A drone carries two battery packs, each strapped to its own plate beside the central opening. The operator wants to take a plate off in the field without losing screws.

Datum: middle of the plate, x outboard, mm.

- Four posts, 6.35 across, at (-13,±46) and (20,±22). Their M2.5 screws have heads 4.7 across.
- Pack: 1.2 kg, up to 2 g, held by straps up to 16 wide.
- Lock knobs, 12 across, stand lower down at (19,±55) and are turned by fingers from above.
- The opening's edge is at x = -35.5 and stays free.
- Light; outdoor use; 600 a year.

The screws should stay in their posts, so each hole is a keyhole: a 2.8 mm slot that opens into a 5.2 mm hole, 5 mm inboard. Slacken four screws, push the plate 5 mm outboard, and it lifts over the 4.7 mm heads.

At 2 g the pack brings only 24 N on four posts, so 1.5 mm phenolic laminate is chosen to save weight. It is routed from sheet with all its slots in one job.

Two slots of 20 x 3.2 mm take the pack's main strap. A shorter one near the outboard edge takes a second, narrow strap.

The pack sits on a firm rubber pad, 3 mm thick and 36 wide. Between the main slots there are 49.8 mm, and on the bare plate a pack that fills them would lie on the two screw heads at y = ±22, which stand 1.4 mm proud and can dent its cells. The pad is glued on midway between these heads, from x = -26 to 20, once the plate is routed. It holds the pack 1.6 mm above them, stays 1.4 mm clear of the keyholes, so that it can be placed by hand, and leaves the slots open. It is chloroprene of 60 Shore A, which bears the weather, and adds about 7 g.

The plate measures 58 x 108 mm. Its outboard corners are cut off at a slant, so that about 9 of each lock knob's 12 mm stand clear of the edge. The inboard edge ends 6.5 mm before the central opening.

CAD program (CadQuery, mm):

```python
"""Battery plate."""

import cadquery as cq

M25 = 2.5
CLEAR = {M25: 2.8}
THIN_SHEET = 1.5
PLATE_CORNER = 5
BATTERY_OUTLINE = [(29, 36), (16, 54), (-18, 54), (-26, 42), (-26, 24), (-29, 18)]
BATTERY_POSTS = [(x, side * y) for x, y in ((-13, 46), (20, 22)) for side in (-1, 1)]  # the outer posts leave finger room round the lock screws
KEYHOLE_D, KEYHOLE_SLIDE = 5.2, 5  # slacken four screws and the plate slides off
STRAP_SLOT, STRAP_AT = (20, 3.2), (-2, 26.5)  # between them a rubber pad, 46 x 36 x 3, is glued on from x = -26 to 20: it lifts the pack over the screw heads
EDGE_SLOT, EDGE_SLOT_X = (14, 3.2), 24


def about_x(points):
    return points + [(x, -y) for x, y in points[::-1]]


plate = (
    cq.Workplane("XY")
    .polyline(about_x(BATTERY_OUTLINE))
    .close()
    .extrude(THIN_SHEET)
    .edges("|Z")
    .fillet(PLATE_CORNER)
    .faces(">Z")
    .workplane(origin=(0, 0, 0))
    .pushPoints(about_x([STRAP_AT]))
    .slot2D(*STRAP_SLOT)
    .cutThruAll()
    .pushPoints([(EDGE_SLOT_X, 0)])
    .slot2D(*EDGE_SLOT, angle=90)
    .cutThruAll()
    .pushPoints([(x - KEYHOLE_SLIDE / 2, y) for x, y in BATTERY_POSTS])
    .slot2D(KEYHOLE_SLIDE + CLEAR[M25], CLEAR[M25])
    .cutThruAll()
    .pushPoints([(x - KEYHOLE_SLIDE, y) for x, y in BATTERY_POSTS])
    .circle(KEYHOLE_D / 2)
    .cutThruAll()
)

result = plate
```
